- Function: carry a magnet under a sliding, tilting post, so that a sensor below notices bumps and lifting; also end the post's upward travel.
- Datum: lower end of the post's rod, z upward.
- Rod: steel, knurled Ø4.6 from z 0 to 9, Ø5 above.
- Magnet: Ø10 × 5, its lower face 10.5 mm above the sensor board, whose upper face is at z −17.
- On the front post the rod slides in a sleeve whose lower end is at z 19.5 at rest. Travel must end after 10 mm. On the two rear posts a clip under the sleeve keeps the rod from rising.
- On the front post a coil spring, Ø12.6 outside and Ø11 inside, pushes down on the part from above, starting at z 1.5.
- Load: up to 96 N at the end of travel, if the mower hangs by its body.
- Inside a sealed housing, 0 to 45 °C.
- Three per mower, 120,000 a year.

Cup, spring seat and stop can be one small round moulding. I choose unfilled PA6, which is tough enough to be pressed over a knurl without splitting.

The hub's bore is 4.51 mm on the 4.6 mm knurl and widens above it for the plain rod. The hub ends at z 9.5: with the sleeve at 19.5, the post rises exactly 10 mm before they meet. That blow tries to pull the holder off the knurl, so the press fit must be tested at 96 N.

Below, a 10.12 mm pocket takes the magnet, which is glued in. A floor 1.5 mm thick puts its lower face at z −6.5, 10.5 mm above the board.

The cup's top is 13.6 mm across and lies at z 1.5, so the spring stands fully on it while it is centred, with 0.5 mm to spare all round. The 8.2 mm hub passes freely inside the coil, but alone it is too free: as the post tilts, the coil could shift 1.4 mm and slip over the cup's edge on one side. So the hub's foot has four ribs that centre the coil, 1.2 mm thick, from z 1.5 to 3.5 and out to Ø10.6. They leave it less than 0.3 mm of shift, and it stays on the cup.

The model, in build123d:

```python
"""Magnet holder. Pressed on the rod's knurl, which ends at z = 0; its hub ends the lift."""

import math
from build123d import *

THIN = 2.5  # height at which the hub starts to taper
MAGNET = (10, 5)
POST_LIFT = 10
PIVOT_DOWN = 7.5
ROD_TAIL = 27
KNURL_D = 4.6
KNURL_LONG = 9
HOLDER_FLOOR = 1.5
SPRING_RIBS = (5.3, 1.2, 2)  # they centre the spring's coil: reach from the axis, thickness, height


def rounded(points, radii, closed=True):
    """Straight lines through points, their corners rounded."""
    points, corners = [Vector(p) for p in points], []
    for k, (p, r) in enumerate(zip(points, radii)):
        if r <= 0 or not closed and k in (0, len(points) - 1):
            corners.append((p, None, p))
            continue
        a, b = (points[k - 1] - p).normalized(), (points[(k + 1) % len(points)] - p).normalized()
        half = math.acos(a.dot(b)) / 2
        corners.append((p + a * (r / math.tan(half)), p + (a + b).normalized() * (r / math.sin(half) - r), p + b * (r / math.tan(half))))
    edges = []
    for k, (start, middle, end) in enumerate(corners):
        if middle is not None:
            edges.append(Edge.make_three_point_arc(start, middle, end))
        if closed or k < len(corners) - 1:
            edges.append(Edge.make_line(end, corners[(k + 1) % len(corners)][0]))
    return Wire(edges)


def profile(*corners, y=0):
    """An upright face from corners (x or r, z, radius), to revolve or to extrude along y."""
    return Face(rounded([(c[0], y, c[1]) for c in corners], [c[2] if len(c) > 2 else 0 for c in corners]))


top, pocket, grip = ROD_TAIL - PIVOT_DOWN - POST_LIFT, MAGNET[0] / 2 + 0.06, KNURL_D / 2 - 0.045
mouth = -HOLDER_FLOOR - MAGNET[1]
with BuildPart() as holder:
    revolve(profile((0, -HOLDER_FLOOR), (pocket, -HOLDER_FLOOR), (pocket + 0.05, mouth + 0.3), (pocket + 0.3, mouth), (6.7, mouth), (6.8, 0), (6.8, HOLDER_FLOOR), (4.1, HOLDER_FLOOR), (4.1, THIN), (3.9, top), (2.7, top), (2.6, KNURL_LONG), (grip, KNURL_LONG - 0.6), (grip, 0), (0, 0)), Axis.Z)
    reach, thick, high = SPRING_RIBS
    with BuildSketch(Plane.XY.offset(HOLDER_FLOOR)), PolarLocations(reach - 1, 4):
        Rectangle(2, thick)  # starts inside the hub's wall
    extrude(amount=high, taper=1)

result = holder.part
```
